Each leg cuff of our exoskeleton needs a small badge to carry a name, sewn to one of its straps where it can be seen from the front.

The strap is webbing 50 mm wide. When worn, its outer face at that spot has a radius of about 81 mm, but it is laid flat to be opened and threaded. The badge is sewn all round, and the sewing must not stand above its face, where trousers and hands rub along it. It must bend with the strap, have no corner that catches, and stand sweat and washing by hand. There is no load beyond a hand's tug.

Four to a frame, so 600 a year.

It has to follow an 81 mm radius and go flat again, so I cut it from 2 mm rubber sheet. That bends freely, takes a needle and doesn't fray.

At 42 mm high it leaves 4 mm of webbing above and below, so it doesn't overhang if it is sewn on slightly askew. The length of 62 mm gives room for a name. Corners have a 4 mm radius so that they don't lift or catch.

A groove 0.6 mm wide and 0.3 mm deep runs round the outer face, 3 mm in from the edge. It guides the needle and lets a thin thread lie below the surface, and the 2.7 mm of rubber outside it keeps the stitches from tearing out. The outline is a plain one for a cutting die, and the piece takes its curve from the strap.

The part in CadQuery (millimetres):

```python
"""Cuff patch."""

import math
import cadquery as cq

CUFF_R = 74
BAND_ROOT = 6.5
BAND_SHIFT = 3
BAND_R = CUFF_R + BAND_ROOT - BAND_SHIFT
STRAP_T = 1.5
PATCH = (62, 42, 2, 4)
LAYER = 1.75
STRAP_R = BAND_R + 0.05 + STRAP_T / 2
SEAM_W, SEAM_DEPTH, SEAM_INSET = 0.6, 0.3, 3

length, width, thickness, corner = PATCH
PATCH_R = STRAP_R + LAYER + (STRAP_T + thickness) / 2


def stretches(grow):
    """The rim of the flat patch, grown by an amount, as stretches of seven points."""
    r = corner + grow
    x, y = length / 2 - corner, width / 2 - corner
    arcs = []
    for cx, cy, start in [(x, y, 0), (-x, y, 90), (-x, -y, 180), (x, -y, 270)]:
        angles = [math.radians(start + 15 * k) for k in range(7)]
        arcs.append([(cx + r * math.cos(a), cy + r * math.sin(a)) for a in angles])
    runs = []
    for arc, after in zip(arcs, arcs[1:] + arcs[:1]):
        (x0, y0), (x1, y1) = arc[-1], after[0]
        side = [(x0 + (x1 - x0) * k / 6, y0 + (y1 - y0) * k / 6) for k in range(7)]
        runs += [arc, side]
    return runs


def trimmed(grow, thickness, middle=PATCH_R):
    """A wall round the cuff's axis, cut square to its faces to the grown patch."""
    # The rim's rays from the axis, between two flat sections either side of the wall
    sections = []
    for x in (70, 90):
        edges = [
            cq.Edge.makeSpline(
                [cq.Vector(x, x * math.tan(s / PATCH_R), z) for s, z in run],
                parameters=[float(k) for k in range(7)],
            )
            for run in stretches(grow)
        ]
        sections.append(cq.Wire.assembleEdges(edges))
    wedge = cq.Workplane(obj=cq.Solid.makeLoft(sections, True))

    # The tube's seam lies at -X, away from the patch
    plane = cq.Plane(origin=(0, 0, -width / 2 - 5), xDir=(-1, 0, 0), normal=(0, 0, 1))
    return (
        cq.Workplane(plane)
        .circle(middle + thickness / 2)
        .circle(middle - thickness / 2)
        .extrude(width + 10)
        .intersect(wedge)
    )


# The seam's groove in the outer face
face_r = PATCH_R + thickness / 2
groove = trimmed(-SEAM_INSET + SEAM_W / 2, 2 * SEAM_DEPTH, face_r).cut(
    trimmed(-SEAM_INSET - SEAM_W / 2, 4 * SEAM_DEPTH, face_r)
)

result = trimmed(0, thickness).cut(groove)
```
